A servo motor's middle section holds the stator, joins the two end pieces and sheds the heat. Measure from its front joint face, on the axis.

- End pieces: joint faces at 0 and 138; each has a spigot of 74.97 mm, 5 long, with an O-ring. Both carry bearings and must be in line.
- A 2 mm pin at (21, −37) stands 4.5 mm out of each end piece.
- Stator stack: 72.07 to 72.16 mm across, from 36 to 116, with a half-round notch of 1 mm radius at 60° for a 2 × 16 pin. It reacts 11.3 N m and runs up to 80 K warmer than at assembly.
- Winding heads: 68.7 mm across, from 22 to 130.
- Four M4 tie screws pass at (±36.5, ±22).
- M6 mounting screws with 10 mm heads at (±33.6, ±33.6) are tightened from behind.
- Outside within 82 mm square. Quantity: 10,000 a year.

Everything but the bores has one section from end to end, so I extrude it in 6063 and saw it 1 mm over length. The profile is 81.5 mm square. It brings four 4.8 mm holes for the tie screws, which saves deep drilling and allows for some twist. Its relieved corners, of 7.5 mm radius, leave a straight path for the mounting screws and their key.

The profile's bore is 70.6 mm. I bore it to 72 mm from the rear and stop at 36, which leaves a shoulder for the stack. Both 75 mm registers are cut in the same chucking, and both joint faces are turned with them, 138 mm apart and parallel within 0.05 mm, so the bearings line up.

Heated by 130 K, the bore grows 0.21 mm and drops over the stack. In service, aluminium's greater growth takes back 0.06 mm of interference, nearly all of it for the smallest stack. A groove in the profile, deep enough to outlast the boring, therefore takes half of the key pin.

The model, in CadQuery:

```python
"""Stator housing."""

import math
import cadquery as cq

NOSE = 0.4  # left in turned inside corners
LEAD = 0.5  # lead-in chamfers
SHRINK = 0.09  # interference of the stator in its housing, of which 0.06 goes at full load
PIN_SET = 5.5
PIN_HOLE = 2.3
FLANGE_T = 8
BODY_W, BODY_L, BODY_EDGE = 81.5, 138, 1.5
FLAT_W = 52  # each side, between the corner reliefs
RELIEF_R = 7.5
BORE_D, RAW_BORE_D, UNDERCUT = 72, 70.6, 2
TIE_X, TIE_Y = 36.5, 22
TIE_BORE = 4.8  # extruded, with room for the profile's twist
REGISTER_D = 75
SPIGOT_L = 5
DOWEL_SPOT = (21, -37)  # a pin at each end clocks flange and rear housing to the body within 0.2 degrees
STACK_AT = 44
SLOTS = 18
INDEX_NOTCH = 2
FIRST_COIL = 50


def polar(r, angle):
    return r * math.cos(math.radians(angle)), r * math.sin(math.radians(angle))


def lean(height, angle):
    return height * math.tan(math.radians(angle))


def drilled(d, depth):
    """A blind hole down from z = 0, with the drill's point."""
    return (
        cq.Workplane("XZ")
        .polyline([(0, 0), (d / 2, 0), (d / 2, -depth), (0, -depth - lean(d / 2, 20))])
        .close()
        .revolve(360, (0, 0), (0, 1))
    )


def body():
    """The square with four corner reliefs, which leave room for the mounting screws and their key."""
    inner = FLAT_W / 2 + 1
    return (
        cq.Workplane("XY")
        .rect(BODY_W, FLAT_W)
        .extrude(BODY_L)
        .union(cq.Workplane("XY").rect(FLAT_W, BODY_W).extrude(BODY_L))
        .edges("|Z and (>X or <X or >Y or <Y)")
        .fillet(BODY_EDGE)
        .edges("|Z")
        .edges(cq.selectors.BoxSelector((-inner, -inner, 0), (inner, inner, BODY_L)))
        .fillet(RELIEF_R)
    )


STACK_SHOULDER = STACK_AT - FLANGE_T
SLOT_LEAN = 180 / SLOTS
STATOR_D = BORE_D + SHRINK
KEY_ANGLE = FIRST_COIL + SLOT_LEAN


def raw_bore():
    """The profile's bore, with the groove for the stator's key, which outlasts the boring."""
    groove = (
        cq.Workplane("XY")
        .pushPoints([polar(STATOR_D / 2 - INDEX_NOTCH, KEY_ANGLE)])
        .slot2D(3 * INDEX_NOTCH, INDEX_NOTCH, KEY_ANGLE)
        .extrude(BODY_L)
    )
    return cq.Workplane("XY").circle(RAW_BORE_D / 2).extrude(BODY_L).union(groove)


ties = cq.Workplane("XY").rarray(2 * TIE_X, 2 * TIE_Y, 2, 2).circle(TIE_BORE / 2).extrude(BODY_L)
pin_hole = drilled(PIN_HOLE, PIN_SET)

front = (
    cq.Workplane("XZ")
    .moveTo(0, -1)
    .lineTo(REGISTER_D / 2 + LEAD, -1)
    .lineTo(REGISTER_D / 2 + LEAD, 0)
    .lineTo(REGISTER_D / 2, 1.2)
    .lineTo(REGISTER_D / 2, SPIGOT_L + 1)
    .lineTo(0, SPIGOT_L + 1)
    .close()
    .revolve(360, (0, 0), (0, 1))
)

back = (
    cq.Workplane("XZ")
    .moveTo(0, BODY_L + 1)
    .lineTo(REGISTER_D / 2 + LEAD, BODY_L + 1)
    .lineTo(REGISTER_D / 2 + LEAD, BODY_L)
    .lineTo(REGISTER_D / 2, BODY_L - 1.2)
    .lineTo(REGISTER_D / 2, BODY_L - SPIGOT_L - 1 + NOSE)
    .tangentArcPoint((-NOSE, -NOSE))
    .lineTo(BORE_D / 2 + LEAD, BODY_L - SPIGOT_L - 1)
    .lineTo(BORE_D / 2, BODY_L - SPIGOT_L - 2)
    .lineTo(BORE_D / 2, STACK_SHOULDER + 0.5)
    .lineTo(0, STACK_SHOULDER + 0.5)
    .close()
    .revolve(360, (0, 0), (0, 1))
)

undercut = cq.Workplane("XY", origin=(0, 0, STACK_SHOULDER)).circle((BORE_D + 0.5) / 2).extrude(UNDERCUT)

result = (
    body()
    .cut(raw_bore())
    .cut(pin_hole.rotate((0, 0, 0), (1, 0, 0), 180).translate((*DOWEL_SPOT, 0)))
    .cut(pin_hole.translate((*DOWEL_SPOT, BODY_L)))
    .cut(ties)
    .cut(front)
    .cut(back)
    .cut(undercut)
)
```
